Background: a robot's drive wheel is an outer-rotor hub motor. This ring joins its turning parts and completes the magnets' field behind them.

Requirements, measured from the wheel's middle plane:

- A magnet ring, 107.9 mm outside and 22 mm long, is bonded inside and centred on the plane. It needs a positive stop on one side.
- The wound stator, 101 mm across, must pass through when the motor is assembled.
- A cover closes each side, 18 mm from the plane. Each has a spigot of 107.94 mm, 3 mm long, and a 125 mm flange 3 mm thick. Six M4 × 10 screws hold it on a 117 mm circle.
- A polyurethane tread, 35 mm wide, is moulded on and brings the wheel to 140 mm.
- Peak torque is 9 N m. A door sill strikes with 550 N.

The field behind the magnets needs a closed iron path, which rules out aluminium. Mild steel tube is the cheap way to get it: S235, turned and bored in one chucking so that tread, magnets and covers run true to each other.

The outside has a diamond knurl of 1 mm pitch under the tread. On a smooth ring, the tread would have only its shrinkage to hold it against 143 N at peak torque (9 N m at a radius of 63 mm); on the knurl it would have to shear. The knurl is at most 0.5 mm deep and measures 126 mm over its crests. It is rolled before the bore is finished, since the rolls can press the ring out of round. The model shows the outside plain, and a comment there calls for the knurl.

The ring is 126 mm outside, 108 mm inside and 36 mm wide. That leaves a 9 mm wall with the 117 mm screw circle in its middle. An M4 thread has 2.5 mm of steel on its inner side, and at least 2 mm on its outer side, under the knurl's grooves. The threads are 9 mm deep, and the screws use 7 mm. Those from the two sides end well short of each other.

The magnets stop against a ridge 3 mm wide, left standing in the bore. Its own bore is 104 mm, which lets the 101 mm stator through with 1.5 mm all round. Outside the magnets, the 108 mm bore also centres both covers by their spigots. On the open side no separate register has to be cut. Behind the ridge the seat is a cut of its own, 4 mm long, made with a hooked boring tool through the 104 mm opening, in the same chucking so that the two covers stay in line.

The model, in CadQuery:

```python
"""Rim."""

import math
import cadquery as cq

RIM_D, RIM_BORE, RIM_W, RIM_PCD, RIM_SCREWS, RIM_THREAD = 126, 108, 36, 117, 6, 9
MAGNET_L, RIDGE_BORE, RIDGE_W = 22, 104, 3  # the magnet ring stops on a ridge in the rim


def tan(degrees):
    return math.tan(math.radians(degrees))


def turned(*profile):
    """A half section (r, z) revolved about z."""
    return cq.Workplane("XZ").polyline(profile).close().revolve(360, (0, 0, 0), (0, 1, 0))


def ring(bore, outside, z0, z1):
    """A plain ring."""
    return cq.Workplane("XY", origin=(0, 0, z0)).circle(outside / 2).circle(bore / 2).extrude(z1 - z0)


def blind_thread(d, pitch, depth, point=140):
    """A tapped hole down from the origin, drilled 3 pitches deeper."""
    core, deep = (d - pitch) / 2, depth + 3 * pitch
    return turned((0, 0), (d / 2, 0), (d / 2, -depth), (core, -depth), (core, -deep), (0, -deep - core / tan(point / 2)))


RIM_HOLES = [(RIM_PCD / 2 * math.cos(a), RIM_PCD / 2 * math.sin(a)) for a in (2 * math.pi * k / RIM_SCREWS for k in range(RIM_SCREWS))]

# outside: diamond knurl, pitch 1, RIM_D over its crests, rolled before the bore is finished
rim = ring(RIM_BORE, RIM_D, -RIM_W / 2, RIM_W / 2).edges("%CIRCLE").chamfer(0.5)
rim = rim.union(ring(RIDGE_BORE, RIM_BORE, -MAGNET_L / 2 - RIDGE_W, -MAGNET_L / 2))

thread = blind_thread(4, 0.7, RIM_THREAD)
for x, y in RIM_HOLES:
    hole = thread.translate((x, y, RIM_W / 2))
    rim = rim.cut(hole).cut(hole.mirror("XY"))

result = rim
```
